The vacuum head of a palletizing robot has two suction bars that hang below a carrier plate. Each bar hangs on two of these parts.

- The gap between plate and bar is 88 mm.
- The plate is 12 mm thick and has a 9 mm hole for an M8 × 30 screw from the far side.
- The bar is aluminium and has a blind M12 thread 19 mm deep.
- At the limit of the suction, a carton pulls along the part with 440 N. A swinging carton adds 125 N sideways at the suction face, 62 mm below the top of the bar.
- All parts of a head must be equally long, or the bars stand crooked.
- The head counts against the robot's payload.
- Bars are exchanged in the cell with hand tools.

6,000 are needed a year.

Payload asks for a light part and the exchange of bars for something a spanner can hold. Hexagon bar in 6061-T6, 27 mm across flats, gives both, and a lathe finishes it from the bar.

The length of 88 mm lies between two turned faces, so it repeats from piece to piece. The lower end has an M12 thread 13 mm long behind a 3 mm relief, which lets the broad hexagon seat flat on the bar. It reaches 16 mm into the 19 mm hole and can't bottom. The upper end is tapped M8, 22 mm deep. The screw enters by 18 mm, more than twice its diameter, as aluminium threads need.

The relief is 9 mm across and is the weakest place. Sideways load gives 125 N × 62 mm = 7.8 Nm, or 108 MPa, and the pull adds 7 MPa. That is under half of what 6061-T6 yields at, before the seated face takes its share. But the swing comes back with every carton, and 6061-T6 endures only about 97 MPa of bending to and fro, less at the relief's sharp corners. So the relief can't carry the swing alone, and the face must stay pressed to the bar. That takes 2.5 kN: 2.0 kN against the 7.8 Nm and 0.44 kN against the pull. Each post is therefore tightened into the bar with 20 Nm, also when bars are exchanged, which gives about 5 kN at a friction of 0.2. Anodising keeps the surface from marking and corroding.

The part in CadQuery (millimetres):

```python
"""Pad post, drawn upside down: z = 0 is its upper face, against the plate, and z runs down to the bar."""

import math
import cadquery as cq

PITCH = {8: 1.25}


def tap_drill(d):
    return round(d - PITCH[d] + 0.001, 1)


POST_LENGTH = 88
PAD_POST_FLATS = 27
NECK_D, NECK_LENGTH = 9, 3
HEAD_D, HEAD_LENGTH = 12, 13
EDGE = 0.5
SCREW_D, SCREW_DEPTH = 8, 22

post = (
    cq.Workplane("XY")
    .polygon(6, PAD_POST_FLATS / math.cos(math.pi / 6))
    .extrude(POST_LENGTH)
)

neck = cq.Workplane("XY", origin=(0, 0, POST_LENGTH)).circle(NECK_D / 2).extrude(NECK_LENGTH)

head = (
    cq.Workplane("XY", origin=(0, 0, POST_LENGTH + NECK_LENGTH))
    .circle(HEAD_D / 2)
    .extrude(HEAD_LENGTH)
    .edges("%CIRCLE")
    .chamfer(EDGE)
)

# The tapped hole, with its drilled core running two pitches deeper
thread = cq.Workplane("XY").circle(SCREW_D / 2).extrude(SCREW_DEPTH)
core = cq.Workplane("XY").circle(tap_drill(SCREW_D) / 2).extrude(SCREW_DEPTH + 2 * PITCH[SCREW_D])

result = post.union(neck).union(head).cut(thread).cut(core)
```
